Each gauge wheel arm of a planter pushes up against a hard steel rocker, which sets the sowing depth. The arm is ductile iron and needs a replaceable face there.

Datum: the contact point at 66 mm sowing depth, on the arm's milled seat.
- The rocker's underside runs 8 mm above the seat.
- As depth changes, contact moves from 7 mm toward the wheel to 20 mm toward the arm's pivot.
- The rocker's end has a 12 mm radius and a 40 mm crown, so it touches almost at a point.
- Force: 2.2 kN in steady work, 4.5 kN when one wheel takes a clod.
- Seat: from 29 mm on the pivot side to 38 mm on the wheel side, with free room on to 44 mm; the iron below can take 14 mm of thread.
- Nothing may stand above the contact face.

Mud and grit are constant. 800 a year.

Near-point contact under 2.2 kN would dent plain iron, so the pad is C45 hardened to 52 HRC, with a zinc flake coat. It is a flat 8 mm blank, which fills the height under the rocker, and can be laser cut and drilled before hardening.

The pad is 22 mm wide and runs from 25 mm on the pivot side to 40 mm on the wheel side. Its last 2 mm there overhang the seat, beyond the outer screw's head, and carry no load. Contact needs only the stretch from −20 to +7 mm. That leaves the wheel end for two countersunk M6 screws, 16 and 31 mm out. The nearer head is 13.4 mm across, so its edge starts at 9.3 mm and the rocker never runs over it. Both screws sit on the centreline, so the same pad fits either hand of arm. Denting at the 4.5 kN clod load still has to be tested.

The part in FreeCAD (millimetres):

```python
"""Wear pad."""

import FreeCAD as App
import Part
from FreeCAD import Vector

CLEAR_6 = 6.6
WEAR_PAD_X = (-25, 40)
WEAR_PAD_W = 22
WEAR_PAD_T = 8
WEAR_PAD_SCREWS = [(16, 0), (31, 0)]
SINK_D = 13.44


def wear_pad_blank():
    x0, x1 = WEAR_PAD_X
    box = Part.makeBox(x1 - x0, WEAR_PAD_W, WEAR_PAD_T, Vector(x0, -WEAR_PAD_W / 2, 0))
    upright = [e for e in box.Edges if e.BoundBox.ZLength > WEAR_PAD_T / 2]
    return box.makeFillet(3, upright)


pad = wear_pad_blank()
for x, y in WEAR_PAD_SCREWS:
    hole = Part.makeCylinder(CLEAR_6 / 2, WEAR_PAD_T + 2, Vector(x, y, -1))
    # 90 degree countersink, as deep as its radius
    sink = Part.makeCone(SINK_D / 2, 0, SINK_D / 2, Vector(x, y, WEAR_PAD_T), Vector(0, 0, -1))
    pad = pad.cut(hole).cut(sink)

result = pad
Part.show(result)
```
